A serving cart's top tray has a rail along each long side, which ties two legs together, carries the tray's floor and keeps glasses aboard. Measure x from the cart's centre line, y from the middle of its length and z from the floor.

- The legs' facing edges lean outward 10 degrees toward the top and stand at y ±283.7 at z 604. The legs fill x 206 to 238.
- Each has a mortise square to that edge, centred at x 224.5, z 604: 6 x 32 mm with round ends, 19 deep, its mouth chamfered 1.2 mm.
- The floor's edge is a 5 mm tongue from z 595 to 600, ending at x 219. It is glued in, and must not leak.
- The rail must stand at least 20 mm above the floor, and stay below the leg tops at z 634.
- Loads: half of 100 N spread along it, a 150 N sideways shove at mid-length, and 18 N·m of racking at each end.
- Indoor use; no fastenings in view. Quantity: 600 a year.

The sideways shove bends this rail most. Over 567 mm between the legs, 150 N gives 21 N·m. An 18 x 40 mm mahogany section, less its groove, sees about 11 MPa, which is easy for the wood.

The rail is moulded stock, sawn to length, then grooved and tenoned on the router. Its top is 24 mm above the tray floor. The groove is 5.2 mm wide and 6 deep, so the tongue has 0.2 mm for glue and 1 mm of play at the bottom, and 11 mm of wood stays underneath to carry it.

The shoulders are cut to the legs' 10 degree lean, with the tenons square to them: 5.8 x 31.8 mm, 18 long, round-edged to fill the mortises. At 18 N·m a tenon sees about 21 MPa. The tenons sit 1.5 mm outward of the rail's middle, which leaves 1.6 mm between tenon and groove instead of 0.1. A shoulder all round hides the mortise.

CAD program (CadQuery, mm):

```python
"""Upper rail, drawn about its own middle, which stands at x ±223, y 0, z 604 on the cart.

Here X runs along the cart's length, Y points in toward its centre line and Z points up.
"""

import math
import cadquery as cq

height = 634
top_y = 331  # outer corner of a leg's top, before it is rounded
lean = 10  # of the straight inner edge
leg_depth = 42  # at the top and at the foot
upper = {"z": 584, "end": 317}
rail_high = 40
rail_thick = 18
rail_round = 2
lip = 10  # under the panel
panel_thick = 6  # the sheet comes 5.4 to 6.4 thick
tongue_thick = 5  # gauged from the panel's top face
groove_deep = 6
fit = 0.2  # room for glue round tenons and tongues, and between panel and leg
mortise_wide = 6
mortise_long = 32  # over its round ends
tenon_long = 18
tenon_offset = 1.5  # outward, clear of the groove
slope = math.radians(lean)
rebate_deep = panel_thick - tongue_thick
groove_wide = tongue_thick + fit
groove_z = lip + rebate_deep + groove_wide / 2
tenon_thick = mortise_wide - fit
tenon_wide = mortise_long - fit


def inner_y(z):
    """The legs' straight inner edge at height z."""
    return top_y - leg_depth - (height - z) * math.tan(slope)


def rail_section():
    """All rails: X along the grain, the groove toward +Y."""
    return (
        cq.Sketch()
        .rect(rail_thick, rail_high)
        .vertices()
        .fillet(rail_round)
        .reset()
        .push([((rail_thick - groove_deep) / 2, groove_z - rail_high / 2)])
        .rect(groove_deep, groove_wide, mode="s")
        .reset()
    )


def shoulder(tray, end):
    """A long rail's shoulder lies on the leaning leg; the tenon stands square to it."""
    return cq.Plane(
        origin=(end * inner_y(tray["z"] + rail_high / 2), 0, 0),
        xDir=(0, 1, 0),
        normal=(end * math.cos(slope), 0, -math.sin(slope)),
    )


tray = upper

rail = cq.Workplane("YZ").placeSketch(rail_section()).extrude(tray["end"], both=True)
for end in (-1, 1):
    waste = cq.Workplane(shoulder(tray, end)).rect(2 * rail_high, 2 * rail_high).extrude(2 * rail_high)
    tenon = (
        cq.Workplane(shoulder(tray, end))
        .center(-tenon_offset, 0)
        .slot2D(tenon_wide, tenon_thick, 90)
        .extrude(tenon_long)
    )
    rail = rail.cut(waste).union(tenon)

result = rail
```
